Two upright sheet walls stand in the front bay of a delivery robot and carry its sensor turret and the lid's hinge. Alone, each would sway sideways. Join them. Positions: x rearward from the robot's centre, heights from the floor, mm.

- The walls' inner faces are 192 apart. They are 3 thick and rise from 380 to 642.
- Each has two 4.5 holes for M4 screws from outside, at x = −169, heights 490 and 610. Nobody can hold a nut inside.
- The lid's motor hangs on the left wall and reaches forward to x = −160.
- The walls have windows that end at x = −185; keep behind them.
- A computer and its plugs fill the space ahead, up to about 470.
- Loads: a turret of about 2 kg, shaken in driving, and up to 10 N·m from the motor, which only the left wall takes.
- Dry.
- 60 a year.

Sway is a matter of two walls leaning over together, so the brace is a plate across them that stays square. It is a channel, laser-cut and bent from 1.5 mm 5052 aluminium, a grade that bends well.

The web stands at x = −182, just behind the windows. It is 192 mm wide and 140 mm high, from 480 to 620, above the computer's plugs. Two flanges, 20 mm deep, lie flat against the walls and end at x = −162, 2 mm short of the motor.

Each flange has two 5.4 mm holes for clinch nuts, so the screws go in from outside. They are 120 mm apart in height, which lets the joint resist turning. An opening of 142 × 90 mm with 30 mm corners saves weight and leaves a frame 25 mm wide.

CAD program (OpenSCAD, mm):

```openscad
// Mast brace. Joins the masts into a channel, so that turret and hinge don't sway.

$fn = 96;
eps = 0.01;

SHEET_T = 3;
MAST_Y = 99;
BRACE_T = 1.5;  // every bend has an inside radius of one thickness
BRACE_X = -182;
BRACE_FLANGE = 20;
BRACE_Z0 = 480;
BRACE_Z1 = 620;
BRACE_SCREW_X = -169;
BRACE_BAR = 25;
SIDES = [-1, 1];
CLINCH_M4 = 5.4;  // hole for a self-clinching nut

BRACE_Y = MAST_Y - SHEET_T;
height = BRACE_Z1 - BRACE_Z0;

module rounded(length, width, r) {
    offset(r = r) square([length - 2 * r, width - 2 * r], center = true);
}

// The area within one face of the bent sheet; r is the bend radius of that face.
module bend_area(r, x_end) {
    x = BRACE_X + 2 * BRACE_T;
    y = BRACE_Y - 2 * BRACE_T;
    hull() {
        for (s = SIDES) translate([x, s * y]) circle(r);
        translate([x, -y - r]) square([x_end - x, 2 * (y + r)]);
    }
}

module section() {
    difference() {
        bend_area(2 * BRACE_T, BRACE_X + BRACE_FLANGE);
        bend_area(BRACE_T, BRACE_X + BRACE_FLANGE + eps);
    }
}

difference() {
    translate([0, 0, BRACE_Z0]) linear_extrude(height) section();

    // window in the web
    translate([BRACE_X - eps, 0, BRACE_Z0 + height / 2])
        rotate([90, 0, 90])
            linear_extrude(BRACE_T + 2 * eps)
                rounded(2 * (BRACE_Y - BRACE_BAR), height - 2 * BRACE_BAR, 30);

    // clinch nut holes, through both flanges
    for (z = [BRACE_Z0 + 10, BRACE_Z1 - 10])
        translate([BRACE_SCREW_X, 0, z])
            rotate([90, 0, 0])
                cylinder(d = CLINCH_M4, h = 2 * (BRACE_Y + eps), center = true);
}
```
